Two arm roots are screwed to the outside of a drone's plastic tub, and this part backs them from inside and keeps their moments from bending the side walls. The walls stand 134 mm apart at the floor, which is 2.5 mm thick, and each opens outward by 0.55°; every root has four M3 screws in a 25 x 14 mm pattern, long side fore and aft, centred 20.5 mm above the floor and tilted 3.6°, with a cable passage through its middle. The arms sweep 27° forward, so their cables slant aft on the way in. Each rotor pushes up with 45 N at 296 mm from the wall and 150 mm ahead of its root, a sensor unit 124 mm wide and 13 high lies on the floor between the walls with its lead rising from the centre, and 20,000 sets a year are planned.

The roots' moments oppose each other, so the shortest path is straight across the tub. Each is 45 N x 296 mm = 13.3 N m. A strip bent into an upside-down U takes the push across its top while the tub's floor takes the pull. With 40 mm between them, the force is about 330 N. The rotor's 150 mm ahead adds 6.8 N m to each root, but that turns in the plane of the wall, which takes it edge-on.

I blank it from 1.5 mm aluminium sheet and bend two legs, which lean with the walls. It is 38 mm wide and stands 39.5 mm high, clear over the sensor. Each leg has four 4.2 mm holes for clinch nuts, so the screws can be driven from outside, and a window for the arm's cables.

A 24 x 14 mm window in the top passes the sensor's lead. The remaining 36 mm² carries only 9 MPa. Buckling is the closer limit: with free ends the top would fail near 350 N, so the bolted legs must stiffen it. This needs a test.

CAD program (OpenSCAD, mm):

```openscad
// Front spar. Backs both front roots and struts their upper edges apart, so that their moments meet in it and the floor.
// Placed as in the drone: x = 0 is midway between the walls, the nose points to -y, and the tub's floor is at z = 240.5.

$fn = 96;
eps = 0.01;

RIB_DRAFT = 0.55;
CLINCH_HOLE = 4.2;  // for an M3 self-clinching nut
FRONT_ROTOR = [366, -282, 261];
FRONT_SWEEP = -27;
FRONT_CANT = -4;
FRONT_BOLTS = [for (x = [-11, 14], y = [-7, 7]) [x, y]];
SEAT_AHEAD = 4.5;
PLATE_T = 1.5;
PLATE_WINDOW = [14, 10, 4.9, [4.5, 0]];
SPAR_Y = -132;
SPAR_W = 38;
SPAR_TOP = 280;
SPAR_CORNER = 3;
SPAR_WINDOW = [24, 14, 5, [0, -3]];
HALF_W = 70;
BELLY = 238;
FLOOR_T = 2.5;
SIDE_T = 3;
FLOOR = BELLY + FLOOR_T;

// Where the arm's axis meets the seat, and the seat's turn about its normal
SEAT_Y = FRONT_ROTOR.y - (FRONT_ROTOR.x - HALF_W - SEAT_AHEAD) * tan(FRONT_SWEEP);
SEAT_TURN = atan(cos(FRONT_SWEEP) * tan(FRONT_CANT));

// x of the frame's drafted inner face.
function inner_side(z) = HALF_W - SIDE_T + (z - FLOOR) * tan(RIB_DRAFT);

// A rounded rectangle: width, height, corner radius, centre
module oblong(size) {
    r = size[2];
    translate(size[3])
        offset(r = r)
            square([size[0] - 2 * r, size[1] - 2 * r], center = true);
}

module outline(inset) {
    r = 2 * PLATE_T - inset;
    low = BELLY - 10 + inset;
    top = SPAR_TOP - inset;
    offset(r = r) offset(delta = -r)
        polygon([
            [inner_side(low) - inset, low],
            [inner_side(top) - inset, top],
            [-inner_side(top) + inset, top],
            [-inner_side(low) + inset, low]
        ]);
}

// The spar seen along x, with its feet's corners rounded
module side_profile() {
    hull() {
        for (side = [-1, 1])
            translate([SPAR_Y + side * (SPAR_W / 2 - SPAR_CORNER), FLOOR + SPAR_CORNER])
                circle(SPAR_CORNER);
        translate([SPAR_Y - SPAR_W / 2, FLOOR + SPAR_CORNER])
            square([SPAR_W, SPAR_TOP - FLOOR]);
    }
}

module bent_plate() {
    intersection() {
        translate([0, SPAR_Y, 0])
            rotate([90, 0, 0])
                linear_extrude(SPAR_W + 2, center = true)
                    difference() {
                        outline(0);
                        outline(PLATE_T);
                    }
        rotate([90, 0, 90])
            linear_extrude(2 * HALF_W, center = true)
                side_profile();
    }
}

// The window and bolt holes of the right root's seat
module seat_cuts() {
    translate([HALF_W, SEAT_Y, FRONT_ROTOR.z])
        rotate([90, 0, 90])
            rotate(SEAT_TURN)
                translate([0, 0, -2 * SIDE_T])
                    linear_extrude(2 * SIDE_T) {
                        oblong(PLATE_WINDOW);
                        for (bolt = FRONT_BOLTS)
                            translate(bolt)
                                circle(d = CLINCH_HOLE);
                    }
}

difference() {
    bent_plate();
    translate([0, SPAR_Y, SPAR_TOP - PLATE_T - eps])
        linear_extrude(PLATE_T + 2 * eps)
            oblong(SPAR_WINDOW);
    seat_cuts();
    mirror([1, 0, 0])
        seat_cuts();
}
```
